Retains the camera's glass dome in the nose of an underwater drone and shields it from knocks.

- Datum: the front face of the camera cap, 58 mm across. Depths count into the cap.
- Cap: M52 x 0.75 internal thread down to 5.2 mm, then a 52.2 mm relief to 6.5 mm, where the gland of the window's O-ring begins.
- Glass: 44 mm across. Its flat rim, from 37 to 44 mm, lies 3.2 mm deep. The dome's top stands 3 mm in front of the cap. The inner 37 mm must stay clear.
- Water at up to 10 bar presses the glass away from this part. Pressure inside can push it outward with 46 N at most.
- The glass must never be pinched.
- Fresh and sea water; 2,000 a year.

Depth holds the glass on its shoulder, so this ring only has to catch it, against 46 N. It therefore seats on the cap and not on the glass: a face from 50.8 to 58 mm stops on the cap's front, and the inner lip ends 0.15 mm short of the rim. However hard it is tightened, it can't pinch the glass.

It is turned from 6061-T6 bar and anodised black, which resists sea water and keeps reflections out of the picture. The M52 x 0.75 thread has a 1.3 mm relief behind the seat, so the face closes fully.

A thin skirt reaches past the thread to 0.1 mm short of the gland and closes it, so the O-ring can't creep out. In front, the ring stands 7 mm out of the cap, 4 mm beyond the dome, and takes the knocks. The outside is a cone from 58 down to 50 mm. The bore is 38 mm at its narrowest, outside the clear 37.

The model, in FreeCAD:

```python
"""Port ring. z runs into the cap from the ring's front end, so the cap's front face, from which the brief counts, lies at z = 7."""

import FreeCAD as App
import Part
from FreeCAD import Vector

CAP_X = 7
CAP_FRONT_D = 58
NOSE_D = 50
PORT_THREAD = 52
PORT_NECK = 50.8
RELIEF = 1.3
PORT_D = 44
PORT_X = (10.2, 17.7)
PORT_FLOOR = 13.5
PORT_LIP = PORT_X[0] - 0.15  # the ring seats on the cap and its lip stands clear of the glass, which its O-ring and the water hold on the shoulder
PORT_MOUTH = [(21.5, 0), (20, 1.5), (20, 4), (19, 5), (19, PORT_LIP)]
PORT_SKIRT = [(23.4, PORT_FLOOR - 0.1), (23.4, 12), (PORT_THREAD / 2 - 0.5, 12), (PORT_THREAD / 2, 11.5)]

profile = [*PORT_MOUTH, (PORT_D / 2 + 0.1, PORT_LIP), (PORT_D / 2 + 0.1, PORT_SKIRT[0][1]), *PORT_SKIRT, (PORT_THREAD / 2, CAP_X + RELIEF), (PORT_NECK / 2, CAP_X + RELIEF),
           (PORT_NECK / 2, CAP_X), (CAP_FRONT_D / 2, CAP_X), (NOSE_D / 2, 0)]
points = [Vector(x, 0, z) for x, z in profile]
face = Part.Face(Part.makePolygon(points + points[:1]))
body = face.revolve(Vector(0, 0, 0), Vector(0, 0, 1), 360)

result = body
Part.show(result)
```
